Axle for the roller on a tipping tool pocket.

- Roller: 27.8 mm long, bore 8.2 mm, turning on the axle.
- Fork: two plastic cheeks, each 5.7 mm thick, with outer faces 40 mm apart and holes reamed to 8.03 mm in line.
- Load: 660 N from the roller, square to the axle.
- It goes in from one side by hand after the roller is in place, must stay in through years of swings, and must come out again for service.
- Up to 5 mm may stand out at each side.
- Coolant mist, 0 to 50 °C. 30,000 a year.

The holes are 8.03 mm, so 8 mm bright bar to h9 slides in by hand and its surface needs no further turning. Stainless 303 machines freely and resists the coolant mist.

Strength is ample. Taking the 660 N as a point load between the middles of the cheeks, 34.3 mm apart, the bending stress is 660 × 34.3 / 4 / 50.3 = 113 MPa.

A circlip at each end holds the pin, and either one comes off for service. The grooves are 7.6 mm in diameter and 0.9 mm wide, to DIN 471 for an 8 mm shaft. Their inner flanks are 40.5 mm apart, so the clips do not squeeze the 40 mm fork. At 46 mm long, the pin stands out 3 mm each side and keeps 1.85 mm of metal beyond each groove. Chamfers of 0.4 mm lead it through the cheeks and the roller.

The model, in FreeCAD:

```python
"""Roller pin."""

import FreeCAD as App
import Part
from FreeCAD import Vector

ARM_Y = 20
PIN_D, PIN_L, PIN_CHAMFER = 8, 46, 0.4  # bright bar, h9: it slides into the cheeks by hand
CLIP_GROOVE_D = 7.6
CLIP_GROOVE_W = 0.9
CLIP_Y = ARM_Y + 0.7

pin = Part.makeCylinder(PIN_D / 2, PIN_L, Vector(0, 0, -PIN_L / 2))
pin = pin.makeChamfer(PIN_CHAMFER, [e for e in pin.Edges if isinstance(e.Curve, Part.Circle)])

for way in (-1, 1):
    base = Vector(0, 0, way * CLIP_Y - CLIP_GROOVE_W / 2)
    groove = Part.makeCylinder(CLIP_GROOVE_D / 2 + 1, CLIP_GROOVE_W, base).cut(
        Part.makeCylinder(CLIP_GROOVE_D / 2, CLIP_GROOVE_W, base)
    )
    pin = pin.cut(groove)

result = pin
Part.show(result)
```
